- Needed: 6,000 a year, to cool a TO-220 device that loses up to 2.6 W and to hold it upright on a circuit board.
- Datum: the board's face at the middle of the device's lead row. X runs along the row, Y towards the device's back.
- Device: its 10 mm wide tab lies flat in the plane Y = 2.6. An M3 screw passes through at 16.2 mm height, with a nut 5.5 mm across flats behind.
- Fixing to the board: two bought knurled pins, 2.08 mm over the knurl and 10 mm long, at X = ±10, Y = 3.6. They must reach 3 mm below the board's face.
- Room: X ±14, Y from -4 to 12.5, height 45 mm.
- Air: fan-driven, up to 50 °C. Keep the sink's rise under 40 K.
- Vibration: 2 g.

Everything except the holes can run straight up the part, so it is a sawn length of extruded 6063 aluminium, anodised black.

A 2 mm web gives the flat face at Y = 2.6. Two outer fins, 14 mm deep, reach past the web on both sides, and two inner fins stand 7 mm behind it. All are 1.4 mm thick. The inner pair leaves 10.2 mm between faces, enough for the nut and a socket. At 30 mm high the surface is about 39 cm². With 20 W/m²K in fan air, 2.6 W raises it by 2.6 / (20 x 0.0039) = 33 K.

The web is too thin for the pins, so the profile has a 5 mm square boss at each, which leaves 1.5 mm of metal round a 2 mm hole. The holes are 7 mm deep: a 10 mm pin pressed to the floor sticks out exactly 3 mm. A 0.3 mm countersink starts the knurl. The screw hole is 3.4 mm.

CAD program (build123d, mm):

```python
"""Heat sink."""

from build123d import *

UP = (Align.CENTER, Align.CENTER, Align.MIN)
HOLE_PLAY = 0.3
GRID, DIP_ROW = 2.54, 7.62
TAB_LEG_HOLE = 1.4
SINK_W, SINK_H, WEB, FIN = 25, 30, 2, 1.4
FIN_FRONT, FIN_BACK, FIN_X = 5, 7, 5.8
SINK_FACE = 2.6
SCREW_Z = 16.2
SCREW_HOLE = 3.4
SINK_PIN = 2
SINK_PIN_X = 10
SINK_PIN_DEPTH = 7
SINK_BOSS = 5
SINK_LEAD_IN = 0.3
FORMER_PIN_HOLE = 1
FORMER_PIN_X = 3.75
FORMER_PIN_Y = 9.5
CHOKE_WIRE = 1
CHOKE_LEAD_Y = 18
FUSE_L = 20
FUSE_CAP = 5
CLIP_X = (FUSE_L - FUSE_CAP) / 2


def row(count, pitch, y=0):
    return [((k - (count - 1) / 2) * pitch, y) for k in range(count)]


def dual(count, pitch, apart):
    return row(count, pitch, -apart / 2) + row(count, pitch, apart / 2)[::-1]


LEADS = {
    "Input tab": (TAB_LEG_HOLE - HOLE_PLAY, row(2, 2 * GRID)),
    "Precision resistor": (0.6, row(2, 5 * GRID)),
    "Power resistor": (0.8, row(2, 7 * GRID)),
    "Range switch": (0.5, dual(8, GRID, DIP_ROW)),
    "Jumper": (0.7, row(2, GRID)),
    "Oscillator": (0.5, dual(2, DIP_ROW, DIP_ROW)),
    "Tantalum capacitor": (0.6, row(2, 2 * GRID)),
    "Isolated converter": (0.7, [(DIP_ROW * i, GRID * j) for i, j in ((1, -5.5), (1, 4.5), (-1, 5.5), (-1, 3.5), (-1, -4.5), (-1, -5.5))]),
    **dict.fromkeys(("Axial electrolytic", "Axial tantalum", "Film capacitor"), (0.6, row(2, 6 * GRID))),
    "Reservoir capacitor": (1.7, row(2, 10)),
    "Output capacitor": (0.8, row(2, 7.5)),
    "Chip socket": (0.5, [(GRID * i, GRID * j) for i in range(-6, 7) for j in range(-6, 7) if max(abs(i), abs(j)) > 4 and abs(i * j) < 36]),
    "Bridge rectifier": (1.3, row(4, 2 * GRID)),
    "Fuse": (1, [(x, y) for x in (-CLIP_X, CLIP_X) for y in (-2.5, 2.5)]),
    "Fault relay": (0.6, [(-DIP_ROW, -3.8), (-DIP_ROW, 3.8)] + [(x, 3.8) for x in (-GRID, GRID, DIP_ROW)]),
    "Relay base": (1, row(2, 13.2, 8.35) + [(x, y) for x in (-6.6, 6.6) for y in (2, -4.3, -8.4)]),  # miniature relay: rows 4.1, 6.3 and 6.35 apart
    "Switching regulator": (0.8, row(5, 1.7)), "Linear regulator": (0.8, row(3, GRID)), "Pass transistor": (0.8, row(3, GRID)),
    "Heat sink": (SINK_PIN, row(2, 2 * SINK_PIN_X, SINK_FACE + WEB / 2)),
    "Coil former": (FORMER_PIN_HOLE - HOLE_PLAY, dual(2, 2 * FORMER_PIN_X, 2 * FORMER_PIN_Y)),
    "Choke winding": (CHOKE_WIRE, [(0, -CHOKE_LEAD_Y), (0, CHOKE_LEAD_Y)]),
}


def sink_section():
    with BuildSketch() as section:
        with Locations((0, SINK_FACE + WEB / 2)):
            Rectangle(SINK_W, WEB)
        with Locations(*row(2, SINK_W - FIN, SINK_FACE - FIN_FRONT)):
            RectangleRounded(FIN, FIN_FRONT + WEB + FIN_BACK, 0.6, align=(Align.CENTER, Align.MIN))
        with Locations(*row(2, 2 * FIN_X, SINK_FACE)):
            RectangleRounded(FIN, WEB + FIN_BACK, 0.6, align=(Align.CENTER, Align.MIN))
        with Locations(*LEADS["Heat sink"][1]):
            RectangleRounded(SINK_BOSS, SINK_BOSS, 1.5)
    return section.sketch


with BuildPart() as part:
    extrude(sink_section(), SINK_H)
    with Locations(Pos(0, SINK_FACE, SCREW_Z) * Rot(90, 0, 0)):
        Hole(SCREW_HOLE / 2, WEB)
    with Locations(*LEADS["Heat sink"][1]):
        Cylinder(SINK_PIN / 2, SINK_PIN_DEPTH, align=UP, mode=Mode.SUBTRACT)
        Cone(SINK_PIN / 2 + SINK_LEAD_IN, SINK_PIN / 2, SINK_LEAD_IN, align=UP, mode=Mode.SUBTRACT)

result = part.part
```
